Design the arm that presses on the casting in an air-operated clamp. Datum: the centre of pin A, with distances along the arm toward its nose.

- Pin A, 9 mm, joins the arm to a rod whose flat tongue is 9.3 mm thick. As the arm swings 78°, the tongue's corner on the nose side reaches 10.5 mm from A. The arm must also keep the rod from turning.
- Pin B, 9 mm, at 20 mm, hangs in two links whose inner faces are 19.3 mm apart.
- The clamping point is at 54 mm.
- When open, the arm stands 73° above level. A fixed eye of 9 mm radius then has its centre 20.3 mm from the line through A and B, on the work side.

At worst the rod pushes up with 1,257 N and the casting with 739 N. The pins are greased and should last a million cycles among chips and coolant mist. 3,000 a year.

The nose rubs on castings and the pins turn directly in the arm, so it is C45 steel, nickel plated with the pin holes plugged.

It is milled as a 19 mm square bar, 72 mm long. That width fits between the links with 0.15 mm a side, and the depth leaves 1.8 mm to the fixed eye when open. The nose runs 9.5 mm past the clamping point.

A 9.5 mm fork holds the tongue. Its floor is crowned by 3 mm: the middle comes to 11 mm from A, which clears the tongue by 0.5 mm and leaves pin B a wall of 4.5 mm. Outline, fork and both reamed holes are cut in one set-up, so the fork lies square to the pins. A disc cutter can follow the crown.

The highest bending stress is at the fork's root: 1,257 N × 14 mm on two 4.75 × 19 mm cheeks, a little over 30 MPa.

The model, in OpenSCAD:

```openscad
// Arm. Pin A lies on the x axis, and the nose points to +y.

$fn = 96;

EDGE = 0.3;  // broken edges and lead-ins of holes
ARM_PINS = 20;
PIN_D = 9;
ARM_W = 19;
ARM_L = 72;
ARM_TAIL = 8.5;
ARM_CHAMFER = 1.1;
ARM_END_CHAMFER = 0.4;
FORK_W = 9.5;
FORK_DEPTH = 22.5;
FORK_CROWN = 3;  // the floor of the fork swells round pin B, which leaves that hole a wall of half its diameter
CROWN_R = (pow(ARM_W / 2, 2) + pow(FORK_CROWN, 2)) / (2 * FORK_CROWN);
CROWN_Y = FORK_DEPTH - ARM_TAIL - FORK_CROWN + CROWN_R;
eps = 0.01;

// A square bar along y, centred, with its long edges chamfered.
module bar(width, length, chamfer) {
    a = width / 2;
    b = a - chamfer;
    rotate([90, 0, 0])
        linear_extrude(height = length, center = true)
            polygon([[a, -b], [a, b], [b, a], [-b, a], [-a, b], [-a, -b], [-b, -a], [b, -a]]);
}

// A reamed pivot hole along x, chamfered at both mouths.
module pin_hole(length, diameter = PIN_D) {
    r = diameter / 2;
    z = length / 2;
    rotate([0, 90, 0])
        rotate_extrude()
            polygon([
                [0, -z - eps], [r + EDGE, -z - eps], [r + EDGE, -z], [r, EDGE - z],
                [r, z - EDGE], [r + EDGE, z], [r + EDGE, z + eps], [0, z + eps]
            ]);
}

// The slot between the cheeks, with its crowned floor.
module fork() {
    rotate([90, 0, 90])
        linear_extrude(height = FORK_W, center = true)
            difference() {
                translate([-ARM_TAIL - eps, -ARM_W / 2 - eps])
                    square([FORK_DEPTH + eps, ARM_W + 2 * eps]);
                translate([CROWN_Y, 0])
                    circle(r = CROWN_R, $fn = 360);
            }
}

middle = ARM_L / 2 - ARM_TAIL;

difference() {
    translate([0, middle, 0])
        hull() {
            bar(ARM_W, ARM_L - 2 * ARM_END_CHAMFER, ARM_CHAMFER);
            // the end faces, where the end chamfers narrow the long ones
            bar(ARM_W - 2 * ARM_END_CHAMFER, ARM_L, ARM_CHAMFER - 2 * ARM_END_CHAMFER);
        }
    fork();
    for (y = [0, ARM_PINS])
        translate([0, y, 0])
            pin_hole(ARM_W);
}
```
